Upright for an open shelf unit hung on a bathroom wall, on the side that meets the neighbouring drawer cabinet. Depths run from the wall, heights from the unit's underside.

- Left face: lies on the cabinet's side, 422 mm deep and 510 high. Connector sleeves of 4.9 mm diameter cross both boards at depths 130 and 322, heights 160 and 448.
- Right face: three shelves, each with two connector bolts at depths 98 and 354 and two 8 mm dowels at 130 and 322, at heights 9, 255 and 502.
- A 3 mm back panel, with its rear face at depth 40, enters this face by 6 mm.
- A steel hanger's flange covers depths 1 to 37. Its six 6.3 mm screws sit at depth 30, from height 482 down in steps of 32, and reach 12 mm in.

Allow 900 N down and 740 N outward at the hanger. Steam, wet towels, and mopping below. We build 10,000 a year.

The hanger load sets the board. Together 900 and 740 N make 1,165 N, or 194 N a screw on average; the worst screw gets more, because the hook stands off the face. The screws need 12 mm of grip, so I use 16 mm moisture-resistant MDF, faced on both sides, with 5 mm pilots 12.5 mm deep.

The board is sawn to 421 × 509 mm. Tape on the front and the foot, where water reaches, makes it 422 × 510.

The back panel's groove is 3.5 mm wide and 6.5 mm deep, which gives 0.5 mm of play and leaves 9.5 mm of board. It starts 2.75 mm in front of the hanger's flange. It runs out at top and bottom, so the router cuts it in one pass.

Bolt holes are 5 mm and dowel holes 8 mm, all blind, so the left face stays flat against the cabinet. Only the four 5 mm sleeve holes go through.

The part in FreeCAD (millimetres):

```python
"""Shelf inner side."""

import FreeCAD as App
import Part
from FreeCAD import Vector

T = 16
EDGING = 1
HEIGHT, DEPTH = 510, 422
SETBACK = 1  # of the boards between the sides, at the front and below
IN_GROOVE, GROOVE_PLAY = 6, 0.5
GROOVE_DEPTH = IN_GROOVE + GROOVE_PLAY
BACK_T, BACK_INSET = 3, 40  # the shelf unit's back, which hides its hangers
BACK_GROOVE_Y = -BACK_INSET - BACK_T / 2
GRID = 32
DOWEL_D = 8
PILOT_D, PILOT_DEPTH = 5, 12.5  # for cam bolts and Euro screws
CAM_YS, DOWEL_YS = (-98, -354), (-130, -322)
SLEEVE_SPOTS = [(y, z) for y in (-130, -322) for z in (160, 448)]
LIP_Z = 474
HANGER_HOLES = [(30, 8 - GRID * n) for n in range(6)]

# mid-heights of the shelf unit's floor, board and lid
BOARD_ZS = (SETBACK + T / 2, HEIGHT / 2, HEIGHT - T / 2)
CAM_BOLTS = [(y, z) for y in CAM_YS for z in BOARD_ZS]
DOWELS = [(y, z) for y in DOWEL_YS for z in BOARD_ZS]
HANGER_SCREWS = [(-x, LIP_Z + y) for x, y in HANGER_HOLES]


def holes(spots, diameter, depth):
    return [
        Part.makeCylinder(diameter / 2, depth, Vector(T / 2, y, z), Vector(-1, 0, 0))
        for y, z in spots
    ]


panel = Part.makeBox(
    T, DEPTH - EDGING, HEIGHT - EDGING, Vector(-T / 2, -(DEPTH - EDGING), EDGING)
)

# groove for the shelf unit's back
groove_width = BACK_T + GROOVE_PLAY
groove = Part.makeBox(
    GROOVE_DEPTH,
    groove_width,
    HEIGHT,
    Vector(T / 2 - GROOVE_DEPTH, BACK_GROOVE_Y - groove_width / 2, 0),
)
panel = panel.cut(groove)

# holes for the cam bolts, Euro screws, dowels and sleeves, from the inner face
result = panel.cut(
    holes(CAM_BOLTS + HANGER_SCREWS, PILOT_D, PILOT_DEPTH)
    + holes(DOWELS, DOWEL_D, PILOT_DEPTH)
    + holes(SLEEVE_SPOTS, PILOT_D, 2 * T)
)
Part.show(result)
```
